- Two supports in a screed's chassis carry the shaft on which the working head rolls. One piece should serve both places, which makes 400 a year.
- Datum: the shaft's axis.
- Each is fixed to the upright face of a 40 mm square steel cross tube, whose middle is 140 mm below the axis.
- A self-aligning flange bearing for the 50 mm shaft bolts to each, with two M16 bolts level with the axis, 157 mm apart. Its middle, where it takes the load, stands 22 mm off the plate's face.
- At the front, a 50 mm guide sleeve passes through, 90 mm above the axis, and is held there.
- At the rear, a lock actuator is held by two M6 screws 72 mm apart, also 90 mm above the axis. It pushes with 2,000 N along the shaft's direction.
- The raised head loads the front bearing with about 5.6 kN downward.
- The frame can't be machined after welding.

The bearing swivels, so a flat laser-cut plate is accurate enough and nothing is bored after welding.

The downward load presses the front plate with only 7 MPa: 5,600 N on the 99 mm left between the holes. But it acts at the bearing's middle, 26 mm from the plate's own, and so bends the plate with 146 N m. If those 99 mm took it all, that would be 140 MPa, or 147 MPa with the pressure, which S355 carries. The actuator's push bends the rear plate harder, and that sets the thickness. At the tube's top edge, 210 mm below the push, it gives 420 N m. On a section 200 x 7.94 mm that is 200 MPa, with no help counted from the bearing. S355 carries it; S235 would have little left.

The lower edge runs down the tube's whole 40 mm face, for welds above and below. Above the bearing the plate narrows, since only the sleeve and the two small screws are there.

Both plates get every hole. The shaft's hole is 66 mm, which clears it by 8 mm all round, and the sleeve's is 50.3 mm.

CAD program (build123d, mm):

```python
"""Bulkhead."""

from build123d import *

THICK = 7.94
TUBE = 40
CLEAR = {3: 3.4, 4: 4.5, 5: 5.5, 6: 6.6, 8: 9, 10: 11, 12: 13.5, 16: 17.5, 20: 21}  # screw holes
SIDES = (-1, 1)  # near, far
FRONT_RAIL_Z = 460
ROLL_Z = 600
ROLL_HOLE = 66
UNIT_BOLTS = 157
BULKHEAD_W, BULKHEAD_TOP = 200, 735
LOCK_Z = 690
LOCK_GUIDE_D = 50
LOCK_SCREW_Y = 36
Z = Vector(0, 0, 1)


def outline(*corners):
    """A polygon through (x, y), or (x, y, r) for a round corner."""
    turn = sum(a[0] * b[1] - a[1] * b[0] for a, b in zip(corners, corners[1:] + corners[:1]))
    face = Face(Wire.make_polygon([(c[0], c[1], 0) for c in (corners if turn > 0 else corners[::-1])]))
    for c in corners:
        if len(c) > 2:
            face = face.fillet_2d(c[2], [face.vertices().sort_by_distance((c[0], c[1], 0))[0]])
    return face


def both_sides(*half):
    """The outline that these corners give with their mirror images across x = 0."""
    return outline(*half, *((-c[0], *c[1:]) for c in half[::-1] if c[0]))


def flat_piece(shape, t, *holes):
    """A plate with holes, given as (diameter, [places])."""
    with BuildPart() as plate:
        extrude(shape, amount=t, dir=Z)
        for d, places in holes:
            with Locations(*((x, y, t) for x, y in places)):
                Hole(d / 2)
    return plate.part


shape = both_sides((BULKHEAD_W / 2, FRONT_RAIL_Z - TUBE / 2 - ROLL_Z, 5), (BULKHEAD_W / 2, 28, 30), (35, BULKHEAD_TOP - ROLL_Z, 15))

result = flat_piece(shape, THICK, (ROLL_HOLE, [(0, 0)]), (CLEAR[16], [(s * UNIT_BOLTS / 2, 0) for s in SIDES]), (LOCK_GUIDE_D + 0.3, [(0, LOCK_Z - ROLL_Z)]), (CLEAR[6], [(s * LOCK_SCREW_Y, LOCK_Z - ROLL_Z) for s in SIDES]))
```
